On top of a robot's camera mast, an aluminium tube of 30 × 2 mm, a small platform must carry a panning camera head above and a fixed camera below. Take the tube's axis as datum, x to the robot's left. The head's drive housing, 112 × 52 mm, stands on top from x −84 to 28 and has M3 threads in its underside at x −26 and 22, y ±21.5. It is bedded in sealant and hollow, open underneath from x −81 to 21, y ±17.5, which leaves room for screw heads, a bush and leads on the platform. The fixed camera, 38 × 44 mm, hangs at x −52 from two M3 screws at y ±12, and its lead comes up at x −62. The head's cables rise through the tube. Head and drive weigh about 1 kg and shake on rough ground, in all weathers. Forty are needed a year.

A flat plate welded to the tube's end joins all three neighbours. I take 4 mm 6061-T6, twice the tube's wall, so the plate stands the weld's heat and stays flat enough for the housing. The outline is laser-cut to the housing's own, 112 × 52 mm with 5 mm corners, so no ledge collects water.

The cable hole is 20.5 mm. That fits inside the tube's 26 mm bore and leaves a rim for a bush, which keeps the cables off the metal edge. A 12.5 mm hole at x −62 lets the fixed camera's plug through.

The six M3 holes are plain 3.4 mm ones. The housing's four screws come from below; the nearest is 31 mm from the tube's axis, so a key clears the tube and its weld.

The part in FreeCAD (millimetres):

```python
"""Mast cap."""

import FreeCAD as App
import Part
from FreeCAD import Vector

SIDES = (-1, 1)
CLEAR = {3: 3.4, 4: 4.5, 5: 5.5, 6: 6.6, 8: 9, 10: 11}
MAST_CAP_T = 4
PAN_X = (-84, 28)
PAN_W = 52
MAST_CAP_HOLE = 20.5
PAN_SCREWS = [(x, s * 21.5) for s in SIDES for x in (-26, 22)]
MAST_CAMERA_X = -52
MAST_CAMERA_SCREWS = [(0, s * 12) for s in SIDES]


def drill(shape, d, spots, depth):
    return shape.cut([Part.makeCylinder(d / 2, depth, Vector(x, y, 0)) for x, y in spots])


cap = Part.makeBox(PAN_X[1] - PAN_X[0], PAN_W, MAST_CAP_T, Vector(PAN_X[0], -PAN_W / 2, 0))
upright = [e for e in cap.Edges if e.BoundBox.ZLength > MAST_CAP_T / 2]
cap = cap.makeFillet(5, upright)
cap = drill(cap, MAST_CAP_HOLE, [(0, 0)], MAST_CAP_T)
cap = drill(cap, 12.5, [(MAST_CAMERA_X - 10, 0)], MAST_CAP_T)
cap = drill(cap, CLEAR[3], PAN_SCREWS + [(MAST_CAMERA_X + x, y) for x, y in MAST_CAMERA_SCREWS], MAST_CAP_T)

result = cap
Part.show(result)
```
